- Spur gear on the end of a worm shaft. It takes the drive from a gear motor that lies beside the worm in a spacecraft.
- Pinion: stainless steel, 26 teeth, module 0.5, 20°, 4 mm wide, 15.0 mm from the worm's axis.
- Datum: the outer face of the bearing bracket. The pinion's teeth lie from 0.5 to 4.5 mm.
- The shaft is 3.97 mm across and ends at 8.5. From 4.5 on it has a flat 1.6 mm from its axis.
- A plate and a floor each pass 9.6 mm from the axis.
- Torque 0.27 N m, peak 0.39, at 170 rpm. Six minutes a run, in vacuum.
- Two a year.

The centre distance settles the teeth: 2 × 15/0.5 - 26 = 34. The tip circle is then 18 mm, which clears the plate and the floor by 0.6 mm.

The peak tooth force is 0.39/0.0085 = 46 N. On a 4 mm face that bends a tooth with 46/(4 × 0.5 × 0.37) = 62 MPa, which brass takes. Brass also suits the mate: stainless on stainless can seize in vacuum. C360 turns and hobs cleanly, and two a year need only a standard hob.

A hub 9 mm across brings the length to 8 mm and holds an M2 set screw, 6 mm from the toothed end, over the middle of the shaft's flat. The bore is 4.0 mm on a 3.97 mm shaft, so the gear slides on after the bracket is in place. The teeth are thinned by 0.05 mm for backlash.

The part in CadQuery (millimetres):

```python
"""Spur gear for the worm's shaft. Its toothed end is at z = 0, which lies 0.5 mm out from the bracket's outer face; z points away from the bracket."""

import math
import cadquery as cq

LEAD_IN = 0.3


def turned(point, degrees):
    """A point turned about the origin."""
    c, s = math.cos(math.radians(degrees)), math.sin(math.radians(degrees))
    return (point[0] * c - point[1] * s, point[0] * s + point[1] * c)


SPUR_MODULE = 0.5
GEAR_TEETH = 34
SPUR_FACE = 4
SPUR_HUB_D = 9
SPUR_L = 8
SPUR_BACKLASH = 0.05
SMALL_BEARING = (4, 9, 4)


def involute_teeth(module, teeth, backlash):
    """Section of a 20 degree spur wheel, with a tooth on +X."""
    pitch_r, pressure = module * teeth / 2, math.radians(20)
    base_r, root_r, tip_r = pitch_r * math.cos(pressure), pitch_r - 1.25 * module, pitch_r + module
    involute = lambda a: math.tan(a) - a
    half = lambda r: math.degrees(math.pi / 2 / teeth - backlash / 2 / pitch_r + involute(pressure) - involute(math.acos(min(base_r / r, 1))))
    at = lambda r, hand, n: turned((r, 0), 360 * n / teeth + hand * half(r))
    wheel = cq.Workplane("XY").moveTo(*at(root_r, -1, 0))
    for k in range(teeth):
        if k:
            wheel = wheel.lineTo(*at(root_r, -1, k))
        wheel = (
            wheel.threePointArc(at(pitch_r, -1, k), at(tip_r, -1, k))
            .lineTo(*at(tip_r, 1, k))
            .threePointArc(at(pitch_r, 1, k), at(root_r, 1, k))
        )
    return wheel.close()


SET_SCREW_Z = SPUR_L - 2
teeth = GEAR_TEETH
shaft = SMALL_BEARING[0]

hub = cq.Workplane("XY").circle(SPUR_HUB_D / 2).extrude(SPUR_L)
set_screw = (
    cq.Workplane("XZ", origin=(0, -SPUR_HUB_D / 2, SET_SCREW_Z))
    .circle(2 / 2)
    .extrude(-(SPUR_HUB_D / 2 - 0.8))
)

gear = (
    involute_teeth(SPUR_MODULE, teeth, SPUR_BACKLASH)
    .extrude(SPUR_FACE)
    .union(hub)
    .faces(">Z")
    .workplane(origin=(0, 0, SPUR_L))
    .cskHole(shaft, shaft + 2 * LEAD_IN, 90)
    .cut(set_screw)
)

result = gear
```
